A furnace lid swings up and back on a 4 mm pin, and this part joins the lid's bracket to that pin and stops the lid between 110° and 120°. With the lid shut and the pin's axis as datum (y back, z up, mm), it works inside a fixed channel 42 mm wide, whose web has its rear face at y −10 and its top edge at z −7.5; a steel ring in front of the web reaches the same height. The bracket's foot, 32 wide and 3 thick, has its underside at z −2.5, ends at y −3 and takes M3 screws at y −8.5, 22 apart. A push on the open lid brings 4.9 N·m against the stop. The hinge runs hot and without oil; 2,000 a year.

A folded channel gives two ears for the pin, a seat for the bracket and a tail for the stop in one piece. It is 2 mm S355, laser cut and bent, with the 4.3 mm pin holes drilled after bending so that they line up.

It is 41 mm wide, with 0.5 mm of play at each side of the fixed channel. Inside the bends 33 mm of flat is left for the 32 mm foot. The web's underside is at z −4.5 and passes 3 mm above the fixed web and the ring.

The tail runs 13.6 mm behind the pin. Its lower edge meets the fixed web at 116°.

The foot pries about its end, 5.5 mm from the screws: 4,900 / 5.5 = 890 N, or 445 N a screw. Each screw sits 8.5 mm from the ear's middle. If 20 mm of web shares the bending, that is about 280 MPa, which calls for S355 and not for soft sheet.

The part in CadQuery (millimetres):

```python
"""Hinge leaf. A channel that turns about the x axis inside the fixed channel; its tail is the lid's stop."""

from math import cos, radians, sin
import cadquery as cq

M3_CLEAR = 3.4
CAN_R = 72
LID_OPEN = 116
HINGE_Y = 86
HINGE_T = 2
PIN_HOLE = 4.3
EAR = 6
LEAF_W, LEAF_L, LEAF_DROP, LEAF_SCREW, LEAF_SCREW_PITCH = 41, 14, 4.5, 8.5, 22
PAD_H = 2
POST_Y = CAN_R + PAD_H
STOP_L = (HINGE_Y - POST_Y - HINGE_T - LEAF_DROP * sin(radians(LID_OPEN))) / -cos(radians(LID_OPEN))  # the leaf's tail meets the fixed channel's web


def channel(width, bottom, radius):
    """A block as long as the leaf, from bottom up to the ears' ends, its lower edges along y rounded."""
    return (
        cq.Workplane("XY", origin=(0, (STOP_L - LEAF_L) / 2, bottom))
        .box(width, LEAF_L + STOP_L, EAR - bottom, centered=(True, True, False))
        .edges("|Y and <Z")
        .fillet(radius)
    )


t = HINGE_T
leaf = channel(LEAF_W, -LEAF_DROP, 2 * t).cut(channel(LEAF_W - 2 * t, t - LEAF_DROP, t))

pin = cq.Workplane("YZ").circle(PIN_HOLE / 2).extrude(LEAF_W, both=True)
screws = (
    cq.Workplane("XY", origin=(0, -LEAF_SCREW, -LEAF_DROP))
    .rarray(LEAF_SCREW_PITCH, 1, 2, 1)
    .circle(M3_CLEAR / 2)
    .extrude(2 * t, both=True)
)

result = leaf.cut(pin).cut(screws)
```
